Four a year, please: plain intermediate gears for the row that links a robot mower's two front pods. Each passes the motion from one neighbour to the next, both 52 mm away on opposite sides. The neighbours have module 2, 26 teeth and a 20 degree pressure angle, and their teeth span z = 0 to 15.

Each gear turns on a fixed steel pin, 8 mm across, which ends at z = 11. It has a boss below it at z = −0.2 and another above at z = 15.5.

It swings slowly, by 90 degrees each way, under up to 158 N at the teeth. The wheels should stay close to parallel, and play adds up along the row. It runs dry in a closed cover that lets some damp in.

With equal neighbours at 52 mm the gear has 26 teeth of module 2. Play is what matters, so I hob it from acetal bar. The teeth are thinned for only 0.08 mm of backlash in each mesh, and the bore is 8.05 mm, 0.05 over the pin.

Acetal slides on the steel pin without grease, so the gear needs no bush. Both neighbours load it the same way, which puts 2 × 158 = 316 N on the pin. Between their chamfers, pin and bore meet over about 10 mm, so that is 316 / (8 × 10) = 4 MPa, low for such slow swings.

The face is 15 mm wide, like the neighbours', and the roots see about 15 MPa. That leaves 0.7 mm in all between the two bosses, which keep the gear in place, so it has neither hub nor groove. A 0.5 mm chamfer at the lower end of the bore helps it onto the pin.

The part in FreeCAD (millimetres):

```python
"""Idler gear."""

import math
import FreeCAD as App
import Part
from FreeCAD import Vector

SIDES = (-1, 1)
GEAR_M, GEAR_TEETH, GEAR_FACE, BACKLASH = 2, 26, 15, 0.08
GEAR_STEP = GEAR_M * GEAR_TEETH
GEAR_PIN_D = 8
GEAR_TIP_D, GEAR_BORE = GEAR_STEP + 2 * GEAR_M, GEAR_PIN_D + 0.05  # backlash and bores leave about 2.2 degrees of play in all between the front wheels

EDGE = 0.5  # the lead-in on turned pieces


def gear_outline():
    """Involute teeth of 20 degrees."""
    pitch = GEAR_STEP / 2
    base, tip, root = pitch * math.cos(math.radians(20)), GEAR_TIP_D / 2, pitch - 1.25 * GEAR_M
    involute = lambda r: math.tan(math.acos(base / r)) - math.acos(base / r)
    half = lambda r: (math.pi * GEAR_M - BACKLASH) / (4 * pitch) + involute(pitch) - involute(max(r, base))
    point = lambda r, a: Vector(r * math.cos(a), r * math.sin(a), 0)
    radii, step = [base + (tip - base) * f for f in (0, 0.15, 0.4, 0.7, 1)], 2 * math.pi / GEAR_TEETH
    edges = []
    for a in (k * step for k in range(GEAR_TEETH)):
        flanks = []
        for s in SIDES:
            line = Part.LineSegment(point(root, a + s * half(root)), point(base, a + s * half(base)))
            curve = Part.BSplineCurve()
            curve.interpolate([point(r, a + s * half(r)) for r in radii])
            flanks.append([line.toShape(), curve.toShape()])
        rising, falling = flanks
        top = Part.LineSegment(point(tip, a - half(tip)), point(tip, a + half(tip))).toShape()
        gap = Part.Arc(point(root, a + half(root)), point(root, a + step / 2), point(root, a + step - half(root))).toShape()
        edges += rising + [top] + falling[::-1] + [gap]
    return Part.Face(Part.Wire(edges))


gear = gear_outline().extrude(Vector(0, 0, GEAR_FACE))
bore = Part.makeCylinder(GEAR_BORE / 2, GEAR_FACE)
lead_in = Part.makeCone(GEAR_BORE / 2 + EDGE, GEAR_BORE / 2, EDGE)

result = gear.cut(bore).cut(lead_in)
Part.show(result)
```
